Pads are wanted to keep heat from a vacuum oven's chamber out of its painted cabinet floor. Each oven has four, one at each chamber screw, which makes 2000 a year.

- Below is the 1.5 mm steel floor. Above is the foot of a stainless support, 2 mm thick.
- An M5 x 16 screw comes up through floor, pad and foot. A 1 mm washer and a locknut 6.2 mm high go on top, and the nut must be fully engaged.
- Measured from the screw, the foot is flat for 12 mm forward to its bend, 12 mm outward to its end and 29 mm back.
- The foot may reach about 100 °C.
- Each pad carries about 60 N of weight besides the screw's clamping. It must not creep, or the screw would loosen.
- The pads lie in place before the chamber is slid in over them.

The pad must insulate and still act as a solid spacer in a screwed joint. Rubber or a soft plastic would creep when warm and let the nut go slack. Phenolic laminate stays hard at 100 °C and conducts far less than steel. The screw remains a path for heat, so the pad reduces the flow but does not stop it.

At 3 mm thick, the stack under and including the nut is 1.5 + 3 + 2 + 1 + 6.2 = 13.7 mm, so the 16 mm screw passes right through the locknut.

The pad is 22 mm square, which keeps its edges 1 mm inside the foot's end and clear of the bend, where the foot no longer lies flat. Its weight load is only 60 / 460 = 0.13 MPa. The central hole is 5.5 mm for the M5 screw.

A square with one hole is simply routed from sheet, with dust extraction. A laser would char the phenolic and give off harmful fumes. It is glued to the floor, so the chamber cannot push it aside.

The part in FreeCAD (millimetres):

```python
"""Support pad."""

import FreeCAD as App
import Part
from FreeCAD import Vector

CLEAR = {2.5: 2.9, 3: 3.4, 4: 4.5, 5: 5.5}
PAD = 22
PAD_T = 3


def rod(d, z0, z1):
    return Part.makeCylinder(d / 2, z1 - z0, Vector(0, 0, z0))


def brick(w, h, z0, z1):
    return Part.makeBox(w, h, z1 - z0, Vector(-w / 2, -h / 2, z0))


pad = brick(PAD, PAD, 0, PAD_T)
pad = pad.cut(rod(CLEAR[5], 0, PAD_T))

result = pad
Part.show(result)
```
